- Keeps a gripper finger parallel as it swings; two links work side by side on each finger.
- One end turns on a fixed 4 mm steel pin. The other holds a 4 mm pin, 48 mm away, on which the finger turns.
- Swing: 70°, thousands of times a week.
- Room across: 3.5 mm between the finger's side and a fixed cheek.
- Room in the plane: when shut, its centre line is 14 mm from that of the matching link of the other finger.
- Load: when a part is held at the fingertip, the pair is pulled lengthwise with up to 400 N.
- The gripper handles bare, sometimes damp parts.
- Needed each year: 240.

The load is a straight pull of 200 N a link, so a flat strip with a hole at each end does the job. Laser cutting makes it from sheet, and the two holes are then reamed to size.

The gap is 3.5 mm. A 3 mm sheet leaves 0.5 mm to share between both sides. The strip is 8 mm wide with round ends, so two links side by side at shut still have 6 mm between them. Beside a pin hole 4 mm of width remain: 200 / (4 × 3) = 17 MPa, far below what 304 stands.

The two holes differ on purpose. At the fixed pin the hole is 4.04 mm and runs. At the finger it is 3.98 mm, so the pin presses in and stays without clips, and the finger turns on it.

Stainless steel needs no coating, which would wear off in the running hole.

The model, in build123d:

```python
"""Finger link."""

from math import cos, radians, sin
from build123d import *

FINGER_LINK = 48
CRANK_ARM = 14
FINGER_OPEN = 70
PLATE_T = 3
PIN = 4
ADD = Mode.ADD
CUT = Mode.SUBTRACT


def disc(d, z0, z1, mode=ADD, at=((0, 0),), plane=Plane.XY):
    """Round bosses or holes from z0 to z1."""
    add([Solid.make_cylinder(d / 2, abs(z1 - z0), Plane(plane.location * Pos(x, y, min(z0, z1)))) for x, y in at], mode=mode)


CRANK_PIN = (-CRANK_ARM * cos(radians(FINGER_OPEN / 2)), -CRANK_ARM * sin(radians(FINGER_OPEN / 2)))
TIGHT, RUNNING = PIN - 0.02, PIN + 0.04
crank = False

with BuildPart() as link:
    with BuildSketch():
        SlotCenterPoint((0, FINGER_LINK / 2), (0, 0), 8)
        if crank:
            SlotCenterPoint((CRANK_PIN[0] / 2, CRANK_PIN[1] / 2), (0, 0), 8)
            Circle(5.5)
    extrude(amount=PLATE_T)
    disc(RUNNING, 0, PLATE_T, CUT)
    disc(TIGHT, 0, PLATE_T, CUT, [(0, FINGER_LINK), *[CRANK_PIN] * crank])

result = link.part
```
